The turning part of a power-off brake: it's squeezed between two flat steel plates and stops the shaft. Three springs give 35 N in all, and I want about twice the 0.2 N m that the axis needs.

It rides on a hub with six teeth, 4 mm wide, 20 across the body and 24 over the tips, and must slide on it. The plates are kept apart by 6.0 mm spacers; the moving plate is 2.8 thick, and 0.2 must remain as the brake's gap, within a few hundredths. The moving plate has notches that reach in to 21.4 mm radius, and the fixed one has a 28 mm hole. A stop from 3000 rpm puts 16 J into the disc, and the worst torque is 0.6 N m. Dry, up to 50 °C outside. We make 10,000 motors a year, one disc in each.

Torque here comes from radius, as the spring force is given. The lining's ring runs from 32 to 41 mm diameter, as far out as the notches allow with 0.9 mm to spare. With a friction of 0.3 on two faces it holds 35 × 0.3 × 0.01825 × 2 = 0.38 N m. The pressure is only 35 / 516 = 0.07 MPa, which is kind to the wear.

I make the whole disc from a fibre-filled phenolic lining, transfer moulded, so there is no steel carrier to bond. The middle is 0.3 mm lower on each side, so that only the outer ring rubs and the radius stays true.

The thickness follows from the gap: 6.0 − 2.8 − 0.2 = 3.0 mm. Moulding won't hold that, so both faces are turned afterwards, to ±0.02. The toothed opening has 0.08 mm of play on each flank, enough to slide without much rattle.

CAD program (CadQuery, mm):

```python
"""Friction disc."""

import math
import cadquery as cq

DISC_T = 3
DISC_D, DISC_FACE_D, DISC_RELIEF = 41, 32, 0.3
SPLINE_TEETH, SPLINE_D, SPLINE_W, SPLINE_PLAY = 6, (20, 24), 4, 0.08  # this play alone lets the braked shaft rock 0.4 degrees each way


def section(*points):
    """Half the section of a round piece, as (radius, z)."""
    return cq.Workplane("XZ").polyline(points).close()


def spline(play, length):
    root = SPLINE_D[0] / 2 + play
    tooth = (
        cq.Workplane("XY")
        .center(SPLINE_D[1] / 4, 0)
        .rect(SPLINE_D[1] / 2 + 2 * play, SPLINE_W + 2 * play)
        .extrude(length)
        .edges("|Z")
        .fillet(0.6 + play)
    )
    body = cq.Workplane("XY").circle(root).extrude(length)
    for i in range(SPLINE_TEETH):
        body = body.union(tooth.rotate((0, 0, 0), (0, 0, 1), i * 360 / SPLINE_TEETH))
    return (
        body.edges("|Z")
        .filter(lambda e: abs(math.hypot(e.Center().x, e.Center().y) - root) < 0.01)
        .fillet(0.5 - play)
    )


face = DISC_FACE_D / 2
disc = section((0, DISC_RELIEF), (face - 1, DISC_RELIEF), (face, 0), (DISC_D / 2, 0), (DISC_D / 2, DISC_T), (face, DISC_T),
               (face - 1, DISC_T - DISC_RELIEF), (0, DISC_T - DISC_RELIEF)).revolve(360, (0, 0, 0), (0, 1, 0))
disc = disc.cut(spline(SPLINE_PLAY, DISC_T))

result = disc
```
